- Keeps the glass window of an underwater lamp pressed on its O-ring, and comes off when the glass must be changed.
- Datum: the front face of the lamp's body, on the lamp's axis.
- The window is 27 mm across and 4 mm thick and lies on that face.
- The body carries an M30 x 1 outside thread, from the face to 5 mm behind it.
- The light leaves a reflector 20 mm across, just behind the glass; as little of it as possible should be cut off.
- A side plate of the vehicle passes 18 mm from the axis.
- At 300 m the sea presses the glass on; at the surface this part alone squeezes the O-ring, whose 1.5 mm cord lies in a groove 1.15 mm deep.
- Salt water, silt and knocks. 80 a year.

This is a screwed ring: a thread behind the glass and a lip before it. All its working surfaces are round, so it is turned from 6061-T6.

The outside is 35 mm, which leaves 0.5 mm to the side plate and 2.5 mm of wall over the M30 thread. A relief 1.6 mm long ends the thread. The glass lies in a 27.3 mm recess, and a lip 2.5 mm thick overlaps its edge by 1.5 mm. The lip draws the glass down until it rests on the body, so the O-ring gets its full 0.35 mm of squeeze.

The opening is 24 mm, 2 mm a side more than the reflector, so only the widest rays meet the lip. Four blind holes of 2.5 mm in the face take a pin spanner, since the plate leaves no room for one round the outside. The front edges are broken by 0.6 mm. A shallow groove runs round the outside.

The ring is anodised, about 15 µm thick, and sealed, because salt water reaches the thread, which lies outside the O-ring. On bare metal, corrosion there can lock the ring to the body, and then the glass can't be changed. Half of the coat grows outward, which takes about 0.03 mm off the thread's pitch diameter, so the thread is cut that much wider and gauged after the coat. It is greased whenever the ring goes on.

The model, in build123d:

```python
"""Bezel."""

import math
from functools import cache
from build123d import *

def circle_of(d, count, start=0):
    return [(d / 2 * math.cos(a), d / 2 * math.sin(a)) for a in (math.radians(start + 360 * k / count) for k in range(count))]


LAND_OVER = 0.4
RELIEF = 1.6
LAMP_D = 30
LAMP_Z = (-4, 36)
WINDOW = (27, 4)
BEZEL_D = 35
BEZEL_Z = (30.5, 42.5)
BEZEL_BORE = 24
BEZEL_NOTCH = (2.5, 1.5)
BEZEL_NOTCHES = circle_of(29.5, 4, 45)
BEZEL_GROOVE = (34, 37.5)


def outline(corners, plane=Plane.XY):
    """A sketch from corners (x, y, radius, bow)."""
    corners = [(*c, 0, 0)[:4] for c in corners]
    with BuildSketch(plane) as sketch:
        with BuildLine():
            for a, b in zip(corners, corners[1:] + corners[:1]):
                if a[3]:
                    SagittaArc(a[:2], b[:2], -a[3])
                else:
                    Line(a[:2], b[:2])
        make_face()
        for x, y, radius, _ in corners:
            if radius:
                fillet(sketch.vertices().sort_by_distance((x, y, 0))[0], radius)
    return sketch.sketch


def turn(section, mode=Mode.ADD):
    """Revolves corners (radius, z) about z."""
    revolve(outline(section, Plane.XZ), Axis.Z, mode=mode)


def sleeve(outside, inside, z0, z1, mode=Mode.ADD):
    turn([(inside / 2, z0), (outside / 2, z0), (outside / 2, z1), (inside / 2, z1)], mode)


def on_top(points, z):
    return [Pos(x, y, z) for x, y in points]


def holes(places, d, depth):
    with Locations(*places):
        Cylinder(d / 2, depth, align=(Align.CENTER, Align.CENTER, Align.MAX), mode=Mode.SUBTRACT)


def break_edges(part, size, *rims):
    """Chamfers the round edges about z given as (diameter, z)."""
    circles = part.edges().filter_by(GeomType.CIRCLE)
    chamfer([e for e in circles for d, z in rims if abs(e.radius - d / 2) < 0.005 and (e.arc_center - Vector(0, 0, z)).length < 0.005], size)


WINDOW_TOP = LAMP_Z[1] + WINDOW[1]
BEZEL_THREAD_END = LAMP_Z[1] - 1


@cache
def make_bezel():
    """Presses the window on its O-ring; a pin spanner takes the four holes in its face.

    z runs forward along the lamp's axis; the front face of the lamp's body is at z = 36.
    Anodised all over, about 15 µm thick, and sealed; the M30 x 1 thread is gauged after the coat.
    """
    with BuildPart() as bezel:
        sleeve(BEZEL_D, BEZEL_BORE, *BEZEL_Z)
        holes([Pos(0, 0, WINDOW_TOP)], WINDOW[0] + 0.3, WINDOW_TOP - BEZEL_Z[0])
        holes([Pos(0, 0, BEZEL_THREAD_END)], LAMP_D, BEZEL_THREAD_END - BEZEL_Z[0])
        holes([Pos(0, 0, BEZEL_THREAD_END + RELIEF)], LAMP_D + LAND_OVER, RELIEF)
        break_edges(bezel, 0.6, (BEZEL_D, BEZEL_Z[1]), (BEZEL_BORE, BEZEL_Z[1]))
        sleeve(BEZEL_D, BEZEL_GROOVE[0], BEZEL_GROOVE[1], BEZEL_GROOVE[1] + RELIEF, Mode.SUBTRACT)
        holes(on_top(BEZEL_NOTCHES, BEZEL_Z[1]), *BEZEL_NOTCH)
    return bezel.part


result = make_bezel()
```
